- Holds the pin bearing at the end of a crank that is built from two plates.
- Datum: pin axis, and the face of the inner plate toward the outer one (z 0). The outer plate's face is at z 34.
- Inner plate: 44 mm bore on the pin axis, which sets the crank's throw. Outer plate: 38 mm opening.
- Both plates: ends of 71 mm diameter round the axis, six M6 through screws on a 58 mm circle, and one 6 mm dowel 29 mm from the axis, toward the crank's hub and midway between two screws.
- Bearing: outer ring 42 x 16 mm, centred at z 26. A 32 mm washer and a screw head turn below it.
- Radial load up to 4.3 kN, in changing directions.
- Made 600 times a year.

Everything but the small holes is round about one axis, so I turn the piece from hollow C45 bar: 70 mm outside, just inside the plates' ends, and 34 mm between them.

A spigot of 43.96 mm, 5 mm long, enters the inner plate's bore and puts the pin at the right throw. The screws then only clamp. The bearing seat is 16 mm deep and 0.012 mm under the ring's 42 mm. It ends at a shoulder with a 38 mm bore, and the outer plate closes the other side, so no retaining ring is needed. The washer has 3 mm of room all round in that bore. The seat is ground true to the spigot, because any offset between them would change the throw.

At 4.3 kN the seat sees 4,300 / (42 x 16) = 6.4 MPa. The wall between seat and screw holes is 4.7 mm. The dowel is a press fit here and a slip fit in the plates, so the crank can be taken apart.

The model, in FreeCAD:

```python
"""Crank eye."""

import math

import FreeCAD as App
import Part
from FreeCAD import Vector

CLEAR = {4: 4.5, 5: 5.5, 6: 6.6, 8: 9, 10: 11, 12: 13, 24: 25}
SEAT_GRIP = 0.012  # interference of the ground bearing seat, M6
LEAD_IN = 0.5
PILOT_PLAY = 0.04
DOWEL_GRIP = 0.02
CRANK_GAP = 34
EYE_D = 71
EYE_PCD = 58
EYE_SCREWS = 6
EYE_MOUTH = 38
EYE_PILOT, EYE_PILOT_L = 44, 5
CRANK_DOWEL = (6, 40)
EYE_DOWEL = (-EYE_PCD / 2, 0)
EYE_RIM = EYE_D - 1
PIN_BEARING = (25, 42, 16)
EYE_SEAT = PIN_BEARING[1] - SEAT_GRIP


def turned(profile):
    """A body of revolution about z from (radius, z) corners."""
    points = [Vector(r, 0, z) for r, z in profile]
    face = Part.Face(Part.makePolygon(points + points[:1]))
    return face.revolve(Vector(0, 0, 0), Vector(0, 0, 1), 360)


def lead_in(d, mouth, way):
    """What a 45 degree chamfer takes from a hole that runs this way from its mouth."""
    return Part.makeCone(d / 2 + LEAD_IN, d / 2 - LEAD_IN, 2 * LEAD_IN, Vector(*mouth), Vector(*way))


def hole(d, x, y):
    """A drill along z, right through the eye."""
    return Part.makeCylinder(d / 2, CRANK_GAP + EYE_PILOT_L + 2, Vector(x, y, -EYE_PILOT_L - 1))


seat, mouth, rim, shoulder, c = EYE_SEAT / 2, EYE_MOUTH / 2, EYE_RIM / 2, CRANK_GAP - PIN_BEARING[2], LEAD_IN
spigot, tail = (EYE_PILOT - PILOT_PLAY) / 2, -EYE_PILOT_L
body = turned([(mouth + c, tail), (spigot - c, tail), (spigot, tail + c), (spigot, 0), (rim - c, 0), (rim, c), (rim, CRANK_GAP - c), (rim - c, CRANK_GAP),
               (seat + c, CRANK_GAP), (seat, CRANK_GAP - c), (seat, shoulder), (mouth, shoulder), (mouth, tail + c)])

for i in range(EYE_SCREWS):
    angle = math.radians(180 / EYE_SCREWS + i * 360 / EYE_SCREWS)
    body = body.cut(hole(CLEAR[6], EYE_PCD / 2 * math.cos(angle), EYE_PCD / 2 * math.sin(angle)))
body = body.cut(hole(CRANK_DOWEL[0] - DOWEL_GRIP, *EYE_DOWEL))
body = body.cut(lead_in(CRANK_DOWEL[0] - DOWEL_GRIP, (*EYE_DOWEL, CRANK_GAP), (0, 0, -1)))

result = body.removeSplitter()
Part.show(result)
```
